Two hydraulic hoses, each 18 mm in diameter, run side by side along the outside of a cart's girder. They need supports, spaced up to 1.16 m apart, so each one carries less than 20 N. The hoses are laid after painting, with their end fittings already on, so they must go in from above. They bow and shift a little when the pressure changes, and must stay in.

The support is fixed to the girder's flat, upright web, of weldable mild steel 10 mm thick. Measured from the support's underside, a flange projects 15 mm from the web at 15 mm below at ten of a cart's supports; the other four sit higher, with none close below but one that projects as far at 105 mm above. The halls are dusty, and people walk past. One cart has 14 supports, so we need 840 a year.

An open J does the job without a lid or clamp: the hoses drop in from above and lie on its floor. I make it from a 50 mm wide strip of S235, 5 mm thick, laser cut and bent twice at 5 mm inside radius. It is welded to the web by its 40 mm back leg and painted with the frame.

The trough is 45 mm wide inside. Two 18 mm hoses take 36, which leaves room to shift without lying on top of each other. The front leg is 100 mm high, so it stands 95 mm above the floor and a hose that bows upward stays behind it. It still ends 5 mm below the upper flange, and the 35 mm between that flange's edge and the leg lets a hose in.

The load is trivial; 5 mm is there for welding and for knocks.

The part in CadQuery (millimetres):

```python
"""Hose hook."""

import cadquery as cq

HOOK_W, HOOK_T, HOOK_R, HOOK_OUT, HOOK_H = 50, 5, 5, 55, 100
HOOK_BACK = 40  # the leg that is welded to the web

hook = (
    cq.Workplane("YZ")
    .workplane(offset=-HOOK_W / 2)
    .polyline(
        [
            (0, 0),
            (HOOK_OUT, 0),
            (HOOK_OUT, HOOK_H),
            (HOOK_OUT - HOOK_T, HOOK_H),
            (HOOK_OUT - HOOK_T, HOOK_T),
            (HOOK_T, HOOK_T),
            (HOOK_T, HOOK_BACK),
            (0, HOOK_BACK),
        ]
    )
    .close()
    .extrude(HOOK_W)
)

# Inside and outside of the two bends
hook = hook.edges("|X").edges(">>Z[1]").fillet(HOOK_R)
hook = hook.edges("|X").edges("<Z").fillet(HOOK_R + HOOK_T)

result = hook
```
